- Passes torque from a servo motor to a bevel pinion that has its own bearing; no thrust may reach the motor's shaft.
- Datum: motor flange face, distances forward.
- Motor shaft: Ø35, ends at 8, with a Ø22 bore 35 deep.
- Pinion: its hollow end starts at 18.7 with a plain Ø20.3 bore; inside, from 28.5 to 50, are 18 internal teeth, module 1, 20°.
- The seats of motor and pinion may lie 0.065 out of line, and the motor's Ø79.97 pilot has up to 0.030 of play each way in its Ø80 H7 seat.
- 18 N m rated, 41 N m peak, reversing; up to 3,000 rpm.
- Gear oil. The motor is pushed in blind and must come off again.
- 1,500 a year.

Sliding teeth carry torque and let the pinion move endways, so this is a short toothed stub: 18 teeth of module 1, thinned by 0.22 mm so that it can float between axes that do not quite line up. The axes may lie 0.065 + 0.030 = 0.095 mm apart, and the flanks leave 0.22 × cos 20° / 2 = 0.103 each way. Thinned by only 0.12, they would leave 0.12 × cos 20° / 2 = 0.056, and then the teeth would bind and push both shafts sideways. The teeth run from 30 to 48, which leaves 2 mm free at the bottom of the pinion.

A Ø22.03 shank is pressed into the motor's bore, and a Ø25 collar stops it on the shaft's end. The shank ends 2 mm off the bore's floor.

Behind the teeth a neck narrows to Ø14. The hob runs out there and a puller can grip. At peak it sees 16 × 41,000 / (π × 14³) = 76 MPa, and a long blend leads into the collar. The teeth reverse under load, so 16MnCr5 is case-hardened and ground.

The model, in CadQuery:

```python
"""Pinion coupling."""

import math
import cadquery as cq

SHAFT_H = 8
BORE = 22  # takes the coupling's shank
BORE_DEPTH = 35
SHRINK = 0.03
EDGE = 0.5

MODULE, TEETH = 1, 18
START, END = 28.5, 48
BACKLASH = 0.22  # its side play lets it float between the axes of motor and pinion, which may lie 0.095 apart
TIP = MODULE * (TEETH + 2)


def polar(r, angle):
    return (r * math.cos(math.radians(angle)), r * math.sin(math.radians(angle)))


def tooth_gaps():
    """Involute spur teeth about Z, 20 degrees, with a tooth on +X."""
    pitch_r, pressure = MODULE * TEETH / 2, math.radians(20)
    base, root, over = pitch_r * math.cos(pressure), TIP / 2 - 2.25 * MODULE, TIP / 2 + 0.05 * MODULE
    thick = MODULE * math.pi / 2 - BACKLASH
    radii = [base + (over - base) * (k / 5) ** 1.5 for k in range(6)]
    rolls = [math.acos(min(1, base / r)) for r in radii]
    halves = [math.degrees(thick / 2 / pitch_r + math.tan(pressure) - pressure - math.tan(a) + a) for a in rolls]
    step = 360 / TEETH

    gaps = cq.Workplane("XY", origin=(0, 0, START)).circle(over + 1).moveTo(*polar(base, -halves[0]))
    for middle in (step * k for k in range(TEETH)):
        rising, falling = ([polar(r, middle + side * h) for r, h in zip(radii, halves)] for side in (-1, 1))
        gaps = (
            gaps.spline(rising[1:], includeCurrent=True)
            .lineTo(*falling[-1])
            .spline(falling[-2::-1], includeCurrent=True)
            .lineTo(*polar(root, middle + 1.03 * halves[0]))
            .lineTo(*polar(root, middle + step - 1.03 * halves[0]))
            .lineTo(*polar(base, middle + step - halves[0]))
        )
    return gaps.close().extrude(END - START)


def hob_relief():
    """The neck behind the teeth on a small motor's shaft, where the hob runs out and a puller grips."""
    rim, neck = (13, SHAFT_H + 1), (7, START - 7)
    slope = math.atan2(rim[0] - neck[0], neck[1] - rim[1])
    tangent = 30 * math.tan(slope / 2)  # from the corner to the ends of its 30 mm radius
    return (
        cq.Workplane("YZ")
        .moveTo(*rim)
        .lineTo(neck[0] + tangent * math.sin(slope), neck[1] - tangent * math.cos(slope))
        .tangentArcPoint((neck[0], neck[1] + tangent), relative=False)
        .lineTo(neck[0], START)
        .tangentArcPoint((neck[0] + 1.5, START + 1.5), relative=False)
        .lineTo(rim[0], START + 1.5)
        .close()
        .revolve(360, (0, 0, 0), (0, 1, 0))
    )


bottom = SHAFT_H - BORE_DEPTH + 2
shank_r = (BORE + SHRINK) / 2

coupling = (
    cq.Workplane("YZ")
    .polyline([
        (0, bottom),
        (shank_r - EDGE, bottom),
        (shank_r, bottom + EDGE),
        (shank_r, SHAFT_H),
        (25 / 2, SHAFT_H),
        (25 / 2, START),
        (TIP / 2, START),
        (TIP / 2, END - EDGE),
        (TIP / 2 - EDGE, END),
        (0, END),
    ])
    .close()
    .revolve(360, (0, 0, 0), (0, 1, 0))
    .cut(tooth_gaps())
    .cut(hob_relief())
)

result = coupling
```
